On top of a robot's elbow the customer plugs in air and signals. We need the panel that holds these connections.

Datum: the elbow's axis, x toward the tool. Three posts with M4 threads stand at (−38, 0), (37, −39) and (37, 39) mm. The plastic covers leave an opening with a round end of 46 mm radius about the axis, a straight end at x 45 and about 100 mm across there.

It carries:
- a conduit fitting with an M40 thread and a 46 mm nut
- a 25-pole D-sub: cut-out 40 × 11 mm, screws 47 mm apart
- three air fittings with 8 mm threads and two with 10 mm
- a fieldbus socket with a 12 mm thread.

Two 3.2 mm leads pass down at about (41, −28) and (41, −21). The conduit tugs at its fitting with every move, and people push plugs in by hand. 600 a year.

Thirteen holes and a notch in a small flat panel are quick work for a laser, and a changed connector costs no tool. The panel is DC01 sheet, zinc plated. I choose 3 mm because the conduit's large hole takes out much of the middle while its fitting is pulled about.

The outline follows the opening with 1 mm of gap all round, so the covers come off without touching the deck.

The conduit's 40.4 mm hole is centred at x 15. The D-sub lies crosswise behind it at x −21, which leaves a 10 mm web between the two. Small air fittings line one side; the large ones and the fieldbus socket line the other. Their holes are 0.2 mm over thread size.

A notch in the front edge, 14 mm wide and 6 mm deep, lets the two leads down without threading them through a hole. Three 4.5 mm holes take the post screws.

The model, in build123d:

```python
"""Connector deck."""

import math
from build123d import *

ON = (Align.CENTER, Align.CENTER, Align.MIN)
CLEAR = {3: 3.4, 4: 4.5, 5: 5.5, 6: 6.6, 8: 9}  # ISO 273 medium
OUTER = 375
EDGE_R = 3
GLAND_THREAD = 40
AIR_THREAD = {4: 8, 6: 10}
BUS_THREAD = 12
USER_CUT = (40, 11, 2)
USER_SCREWS = 47
HEEL_R = 61
NOSE_R = 54
SIDE_R = 1600
DECK_INSET = 16
DECK_FRONT = 44
DECK_T = 3
DECK_CONDUIT_X = 15
DECK_USER_X = -21
DECK_AIR_4 = [(-15, -34), (1, -37), (20, -39)]
DECK_AIR_6, DECK_BUS = [(-14, 35), (21, 39)], (3, 36)
DECK_NOTCH, DECK_NOTCH_Y = (12, 14, 3), -24
DECK_POSTS = [(-38, 0), (37, -39), (37, 39)]


def bore(d, z0, z1, x=0, y=0):
    with Locations((x, y, z0)):
        Cylinder(d / 2, z1 - z0, align=ON, mode=Mode.SUBTRACT)


def rounded(size, x, y, z):
    with BuildSketch(Plane.XY.offset(z)) as plan:
        with Locations((x, y)):
            RectangleRounded(*size)
    return plan.sketch


def user_cutouts(air_4, air_6, bus, user, turn):
    """Holes for five air bulkheads, the fieldbus socket and the 25-pole D-sub."""
    with BuildSketch() as holes:
        for places, d in ((air_4, AIR_THREAD[4]), (air_6, AIR_THREAD[6]), ([bus], BUS_THREAD)):
            with Locations(*places):
                Circle(d / 2 + 0.1)
        with Locations(Location(user, turn)):
            RectangleRounded(*USER_CUT)
            with GridLocations(USER_SCREWS, 0, 2, 1):
                Circle(1.6)
    return holes.sketch


SIDE_X = (OUTER ** 2 + (SIDE_R - HEEL_R) ** 2 - (SIDE_R - NOSE_R) ** 2) / (2 * OUTER)  # centre of the flank's arc, tangent to heel and nose
SIDE_Y = math.sqrt((SIDE_R - HEEL_R) ** 2 - SIDE_X ** 2)


def outer_plan(inset, z):
    centre, r = Vector(SIDE_X, -SIDE_Y), SIDE_R - inset
    heel, waist, nose = (centre + (Vector(x, 0) - centre).normalized() * r for x in (0, SIDE_X, OUTER))
    with BuildSketch(Plane.XY.offset(z)) as plan:
        with BuildLine():
            ThreePointArc(heel, (inset - HEEL_R, 0), (heel.X, -heel.Y))
            ThreePointArc(*[(p.X, -p.Y) for p in (heel, waist, nose)])
            ThreePointArc((nose.X, -nose.Y), (OUTER + NOSE_R - inset, 0), nose)
            ThreePointArc(nose, waist, heel)
        make_face()
    return plan.sketch


def deck_plan(grow, z):
    with BuildSketch(Plane.XY.offset(z)) as plan:
        add(outer_plan(DECK_INSET - grow, 0))
        split(bisect_by=Plane.YZ.offset(DECK_FRONT + grow), keep=Keep.BOTTOM)
        fillet(plan.vertices().group_by(Axis.X)[-1], EDGE_R + grow)
    return plan.sketch


with BuildPart() as deck:
    extrude(deck_plan(0, 0), DECK_T)
    extrude(user_cutouts(DECK_AIR_4, DECK_AIR_6, DECK_BUS, (DECK_USER_X, 0), 90), DECK_T, mode=Mode.SUBTRACT)
    bore(GLAND_THREAD + 0.4, 0, DECK_T, DECK_CONDUIT_X)
    extrude(rounded(DECK_NOTCH, DECK_FRONT, DECK_NOTCH_Y, 0), DECK_T, mode=Mode.SUBTRACT)
    for x, y in DECK_POSTS:
        bore(CLEAR[4], 0, DECK_T, x, y)

result = deck.part
```
